Inside a robot's wrist, a drive tube ends in a bevel gear that turns the bend axis. A second, thinner shaft runs through the middle of this gear to another axis.

All positions in mm from the point where the two gear axes cross:
- Mate: straight bevel, 20 teeth, module 3, 9 mm face, at 90°, ratio 1:1.
- Outer bearings, bore 40 mm: 44 to 51 and 104 to 111.
- Drive tube: begins at 118, with a 35 mm bore 50 deep; driven by a 10 × 8 × 25 key centred at 138.
- Inner shaft: 17 mm, and 15 mm from 158 on, in bearings of 30 mm outside (26 to 33) and 28 mm (159 to 166).
- 24.5 N·m at peak, reversing, up to 1700 rpm, in grease.
- Flanks can't be ground after hardening. 400 a year.

Gear, outer journal and inner bearing housing must share one axis, so they are one piece: a toothed head on a hollow stem, 144 mm long.

The stem steps down from the head: a 43 mm shoulder for the first bearing, a 40 mm journal, then a 35 mm plug that fills the tube for 48 mm. A circlip groove at 111 holds the second bearing. Inside, a 20 mm bore clears the inner shaft, with a bearing seat turned at each end. The keyseat is 5 mm deep and leaves 2.5 mm over that bore.

The teeth carry 24.5 / 0.0268 = 910 N at mid-face. I use 16MnCr5, turned, with the teeth milled and case hardened; journals and seats are ground afterwards. The flanks stay as quenched, so each tooth is 0.15 mm thin.

The model, in CadQuery:

```python
"""Bevel pinion."""

import math
import cadquery as cq

LEAD = 0.5  # lead-in chamfer
SLIP = 0.04  # play of pilots, off the shaft
GRIP = 0.02  # interference of a pressed bearing ring, N7 and m5
BACKLASH = 0.05  # of the module, off each tooth: 0.15 to 0.3 a mesh, since the flanks run as they come from the quench
KEYS = {35: (10, 8, 5)}  # DIN 6885: shaft: width, height, depth in the shaft

BEARINGS = {"6902": (15, 28, 7), "6903": (17, 30, 7)}
SEAT = {size: outside - GRIP for size, (_, outside, _) in BEARINGS.items()}
TUBE_BORE = 35
STEM_BEARINGS = (26, 159)
MODULE, TEETH, FACE = 3, 20, 9
LARGE_KEY = 25
TUBE_KEY = 20


def polar(r, angle):
    return r * math.cos(math.radians(angle)), r * math.sin(math.radians(angle))


def spun(corners):
    """An outline in radius and z, revolved about z."""
    return cq.Workplane("XZ").polyline(corners).close().revolve(360, (0, 0), (0, 1))


def half_tooth(module, teeth, r):
    """Half the angle that an involute tooth of 20 degrees fills at radius r."""
    pitch, pressure = module * teeth / 2, math.radians(20)
    roll = math.acos(min(pitch * math.cos(pressure) / r, 1))
    return math.degrees((math.pi / 2 - BACKLASH) * module / (2 * pitch) + math.tan(pressure) - pressure - math.tan(roll) + roll)


def mitre_gap(module, count):
    """The corners of the gap on +x where it crosses the back cone: one flank, from the root outward. Each runs straight to the apex."""
    lean = math.sqrt(0.5)
    teeth = count / lean
    pitch = module * teeth / 2
    flank = [polar(r, 180 / teeth - half_tooth(module, teeth, r))
             for r in (pitch + k * module for k in (-1.25, -0.65, -0.2, 0.25, 0.7, 1.3))]
    return [cq.Vector(u * lean, v, module * count - u * lean) for u, v in flank]


# the blank: apex at the origin, stem toward +z
pitch, lean = MODULE * TEETH / 2, math.sqrt(0.5)
toe = 1 - FACE * lean / pitch
tip = (pitch + MODULE * lean, pitch - MODULE * lean)
root = (pitch - 1.25 * MODULE * lean, pitch + 1.25 * MODULE * lean)
dish_r, dish_z = root[0] * toe, round(root[1] * toe)
hub, stem, tube = 43 / 2, (40 + GRIP) / 2, (TUBE_BORE - SLIP) / 2
back, shoulder, step, end = 36, 44, 118, 166

body = spun([
    (0, dish_z), (dish_r, dish_z),
    (tip[0] * toe, tip[1] * toe), tip, (tip[0], back),
    (hub, back), (hub, shoulder - LEAD), (hub - LEAD, shoulder),
    (stem, shoulder), (stem, step - LEAD), (stem - LEAD, step),
    (tube, step), (tube, end - LEAD), (tube - LEAD, end),
    (0, end),
])

# the gaps between the teeth
flank = mitre_gap(MODULE, TEETH)
section = flank + [cq.Vector(p.x, -p.y, p.z) for p in reversed(flank)]
gap = cq.Solid.makeLoft([cq.Wire.makePolygon([p * far for p in section], close=True) for far in (0.6, 1.3)], True)
gaps = [gap.rotate(cq.Vector(0, 0, 0), cq.Vector(0, 0, 1), (k + 0.5) * 360 / TEETH) for k in range(TEETH)]
body = body.cut(cq.Workplane(obj=cq.Compound.makeCompound(gaps)))

# the bore, with a bearing seat at each end
low, high = SEAT["6903"] / 2, SEAT["6902"] / 2
body = body.cut(spun([
    (0, STEM_BEARINGS[0]),
    (low + LEAD, STEM_BEARINGS[0]), (low, STEM_BEARINGS[0] + LEAD), (low, 33),
    (13 + LEAD, 33), (13, 33 + LEAD), (13, 35),
    (10 + LEAD, 35), (10, 35 + LEAD), (10, 157 - LEAD), (10 + LEAD, 157),
    (12, 157), (12, STEM_BEARINGS[1] - LEAD), (12 + LEAD, STEM_BEARINGS[1]),
    (high, STEM_BEARINGS[1]), (high, end - LEAD), (high + LEAD, end),
    (0, end),
]))

# the groove
body = body.cut(
    cq.Workplane("XY", origin=(0, 0, 111)).circle((37.5 + 20) / 2).circle(37.5 / 2).extrude(112.85 - 111)
)

# the keyseat
width, _, depth = KEYS[TUBE_BORE]
keyseat = (
    cq.Workplane("YZ", origin=(TUBE_BORE / 2 - depth, 0, step + TUBE_KEY))
    .slot2D(LARGE_KEY, width, 90)
    .extrude(depth)
)

result = body.cut(keyseat)
```
